Crop spray is thrown into drops by a pair of discs spinning at up to 14,000 rpm; this is the lower one, which also drives the upper. It sits on a 5 mm motor shaft with a flat 2 mm from its centre and an M2.5 thread in its end. Liquid falls from a spout 15 mm from the axis, up to 2 L/min at full speed and 6 L/min at 5,000 rpm. The upper disc is a flat ring, 68 mm outside, 36 mm inside and 1.5 mm thick, with three 3 mm holes on a 24 mm radius, and will be welded on for good. A fixed shroud of 76 mm covers the pair from above; its rim ends level with the upper disc's top, and the drops fly out under it. Peak torque is 0.15 N m, and 40,000 are needed a year.

At 68 mm across, the rim runs at up to about 50 m/s. A light, even part matters here more than a strong one: a thin acetal ring at that speed sees only about 3.5 MPa. Acetal also takes up little water, so the disc keeps its shape and balance.

The plate is 1.6 mm thick. Eighteen ribs start 19 mm from the axis, just outside the upper disc's opening, and end 1 mm inside the rim. They carry the liquid round with the disc, hold the two discs 1.9 mm apart and give the weld its material. Three pegs midway between ribs centre the ring and end flush with its top.

The hub is 16 mm tall, with a D-shaped bore that takes the torque on the shaft's flat. The shaft stops on a 2 mm floor, and an M2.5 screw from below clamps that floor to its end. Every feature draws straight out of a two-part mould.

CAD program (build123d, mm):

```python
"""Lower disc. Ribbed spinning disc; its hub is screwed to the end of the flatted shaft."""

import math
from build123d import *

DRAFT = 1.5
DISC_D = 68
DISC_PEG_R = 24


def polar(r, degrees):
    return r * math.cos(math.radians(degrees)), r * math.sin(math.radians(degrees))


def slope(degrees):
    return math.tan(math.radians(degrees))


def span(x0, x1, y0, y1):
    return [(x0, y0), (x1, y0), (x1, y1), (x0, y1)]


def outline(corners, r=0, inset=0, z=0):
    """A closed sketch through corners (x, y) or (x, y, radius), moved inward by inset."""
    points = [Vector(c[0], c[1], z) for c in corners]
    hand = math.copysign(1, sum(a.cross(b).Z for a, b in zip(points, points[1:] + points[:1])))
    runs = []
    for k, p in enumerate(points):
        a, b = (p - points[k - 1]).normalized(), (points[(k + 1) % len(points)] - p).normalized()
        turn = math.atan2(a.cross(b).Z, a.dot(b))
        p = p + Vector(0, 0, hand).cross(a + b).normalized() * (inset / math.cos(turn / 2))
        radius = corners[k][2] if len(corners[k]) > 2 else r
        if radius:
            radius = max(radius - inset * hand * math.copysign(1, turn), 0.3)
            back = radius * abs(math.tan(turn / 2))
            runs.append((p - a * back, p + (b - a).normalized() * (radius / math.cos(turn / 2) - radius), p + b * back))
        else:
            runs.append((p,))
    edges = []
    for run, after in zip(runs, runs[1:] + runs[:1]):
        edges += [Edge.make_three_point_arc(*run)] if len(run) > 1 else []
        edges.append(Edge.make_line(run[-1], after[0]))
    return Wire(edges)


def prism(corners, z0, z1, draft=0, r=0, inset=0, at=Plane.XY, end_r=0):
    """The sketch extruded from z0 to z1, narrowing by the draft; end_r rounds its edges at z1."""
    first = outline(corners, r, inset, z0)
    if draft:
        solid = Solid.make_loft([first, outline(corners, r, inset + abs(z1 - z0) * slope(draft), z1)], ruled=True)
    else:
        solid = Solid.extrude(Face(first), (0, 0, z1 - z0))
    return at * (solid.fillet(end_r, solid.edges().group_by(Axis.Z)[-(z1 > z0)]) if end_r else solid)


def spun(profile, at=Plane.XY):
    """The profile of (radius, z) or (radius, z, fillet) revolved about z."""
    return at * Solid.revolve(Plane.XZ * Face(outline(profile)), 360, Axis.Z)


def peg(d, z0, z1, draft=0, x=0, y=0, at=Plane.XY):
    return at * (Pos(x, y) * spun([(0, z0), (d / 2, z0), (d / 2 - abs(z1 - z0) * slope(draft), z1), (0, z1)]))


def turned(profile, at=Plane.XY, mode=Mode.ADD):
    add(spun(profile, at), mode=mode)


def bosses(spots, d, z0, z1, draft=DRAFT, at=Plane.XY):
    add([peg(d, z0, z1, draft, x, y, at) for x, y in spots])


def wells(spots, d, z0, z1, draft=0, at=Plane.XY):
    add([peg(d, z0, z1, draft, x, y, at) for x, y in spots], mode=Mode.SUBTRACT)


CENTRE = [(0, 0)]
DISC_PEGS = [polar(DISC_PEG_R, 120 * k + 10) for k in range(3)]

with BuildPart() as disc:
    turned([(0, 0), (DISC_D / 2, 0), (DISC_D / 2 - 0.3, 1.6), (5, 1.6, 1), (4.6, 16), (0, 16)])
    add([prism(span(19, DISC_D / 2 - 1, -0.6, 0.6), 1, 3.5, 1, at=Rot(0, 0, 20 * k)) for k in range(18)])
    bosses(DISC_PEGS, 2.95, 1, 5, 0)
    add(peg(5.05, 2, 16, -0.6) - prism(span(2.02, 4, -3, 3), 2, 16, 0.6), mode=Mode.SUBTRACT)
    wells(CENTRE, 2.8, 0, 2)

result = disc.part
```
